An air-driven ram pushes small chips, 0.75 to 1.05 mm thick, 30 mm along a groove. The part that touches them sits on the ram's flat seat, 0.15 mm above the groove's floor, over two M2 threads 7 mm apart across the motion. Taking those threads as datum, the seat is 14.2 mm wide, starts 3.2 mm behind and ends at the ram's front, 4.1 mm ahead. Walls bound it behind and on both sides, with 1.6 mm radii in the two back corners. At rest a cross slide passes 41.8 mm ahead and must not be touched. The groove narrows to 3.35 mm, with 1.35 mm free above the seat's level. If a chip jams, the full 39 N acts on the tip. Yearly need: 20.

A jam decides the thickness. The tongue is 38.4 mm long from its root and 2.8 mm wide. Taken as a free column, 1 mm of spring steel buckles at π² x 190,000 x 0.233/(4 x 38.35²) = 74 N, nearly twice the ram's 39 N. At 0.8 mm it would buckle at 38 N.

The width leaves 0.27 mm on each side in the narrowest groove. Lying 0.15 mm above the floor, the tip reaches 1.15 mm up, so it meets the whole upper part of any chip's end. It stops 0.35 mm short of the cross slide.

The root is 14 mm wide, with two 2.4 mm holes for the M2 screws, and 0.8 mm fillets lead into the tongue. The shape is flat, so I laser-cut it from hard 301 strip, which needs no heat treatment afterwards.

CAD program (build123d, mm):

```python
"""Pusher blade. It pushes toward +x; the ram's two threads stand at x = -23.6, y = -3.5 and 3.5, and its seat is z = 12.15."""

from collections import namedtuple
from build123d import *

ADD, CUT = Mode.ADD, Mode.SUBTRACT
UP = (0, 0, 1)
STANDING, HANGING = (Align.CENTER, Align.CENTER, Align.MIN), (Align.CENTER, Align.CENTER, Align.MAX)
BOTH = (-1, 1)
HERE = Location()
CLEARANCE = {2: 2.4, 2.5: 2.9, 2.9: 3.2, 3: 3.4, 4: 4.5, 5: 5.5, 6: 6.6, 8: 9, 10: 11}
CAP = "ISO4762"
BUTTON = "ISO7380"
SUNK = "ISO10642"
TAPPING = "TAPPING"
COUNTERBORE = {CAP: {2: 4.3, 2.5: 5, 3: 6, 4: 8, 5: 9.5, 6: 11, 8: 14.5, 10: 18}, BUTTON: {8: 15}, TAPPING: {2.9: 6}}
SUNK_HEAD = 2.24  # countersunk head over thread diameter, ISO 10642


def span(width, middle=0):
    return (middle - width / 2, middle + width / 2)


def middle(ends):
    return (ends[0] + ends[1]) / 2


def seats(out, points):
    """Places whose z points out of the work."""
    return [Location(Plane(point, z_dir=out)) for point in points]


def boss(places, d, height, mode=ADD):
    with Locations(*places):
        Cylinder(d / 2, height, align=STANDING, mode=mode)


def bore(places, d, depth):
    with Locations(*places):
        Cylinder(d / 2, depth, align=HANGING, mode=CUT)


def outline(corners, radius=0, plane=Plane.XY):
    """A closed sketch; a corner may name its own radius as a third number."""
    with BuildSketch(plane) as sketch:
        Polygon(*[corner[:2] for corner in corners], align=None)
        for corner in corners:
            if r := corner[2] if len(corner) > 2 else radius:
                fillet(sketch.vertices().sort_by_distance(corner[:2])[0], r)
    return sketch.sketch


Fixing = namedtuple("Fixing", "kind d length grip seats frames", defaults=[(HERE,)])


def clear_for(fix, head_room=0, hole=None):
    """Clearance holes of a joint, countersunk or counterbored as its screw asks."""
    hole = hole or CLEARANCE[fix.d]
    bore(fix.seats, hole, fix.length)
    if fix.kind == SUNK:
        rim = SUNK_HEAD * fix.d / 2
        with Locations(*fix.seats):
            Cone(hole / 2, rim, rim - hole / 2, align=HANGING, mode=CUT)
    if head_room:
        boss(fix.seats, COUNTERBORE[fix.kind][fix.d], head_room, CUT)


CHIP_L = 6.3
CHIP_W = 3.1
CHIP_Z = 1084  # floor of the test line
TEST_Y = -150
LEG_L, FRAME_Z = 600, 125
DECK_T = 15
DECK_Z = FRAME_Z + LEG_L + DECK_T  # top of the main deck
POST_L = 185
UPPER_Z = DECK_Z + POST_L + DECK_T  # top of the upper deck
CHANNEL_MIDDLE, CHANNEL_W = 21.5, CHIP_L + 0.3  # the separating slide's channel
TABLE_T = 12
PILLAR_L = 120
HEAD_AT = Pos(0, TEST_Y, UPPER_Z + PILLAR_L + TABLE_T)
FLOOR = CHIP_Z - HEAD_AT.position.Z
CHANNEL_X = span(22, CHANNEL_MIDDLE)
SLOT_X = span(CHANNEL_W, CHANNEL_MIDDLE)
PUSH = 30
HEAD_PLATE_X = (-68, -59)
RAM_X = (HEAD_PLATE_X[1], CHANNEL_X[0] - PUSH)
TONGUE_T, TONGUE_W, TONGUE_ROOT_X, TONGUE_ROOT_W = 1, CHIP_W - 0.3, (-26.7, RAM_X[1] - 1), 14
TONGUE_Z, TONGUE_TIP = FLOOR + 0.15, SLOT_X[0] - 0.35
TONGUE_SCREW = Fixing(CAP, 2, 4, TONGUE_T, seats(UP, [(middle(TONGUE_ROOT_X), j * 3.5, TONGUE_Z + TONGUE_T) for j in BOTH]), [HEAD_AT])

(x0, x1), root, w = TONGUE_ROOT_X, TONGUE_ROOT_W / 2, TONGUE_W / 2
side = [(x0, root, 2), (x1, root), (x1, w, 0.8), (TONGUE_TIP, w)]
with BuildPart() as blade:
    extrude(outline(side + [(c[0], -c[1], *c[2:]) for c in side[::-1]], plane=Plane.XY.offset(TONGUE_Z)), amount=TONGUE_T)
    clear_for(TONGUE_SCREW)

result = blade.part
```
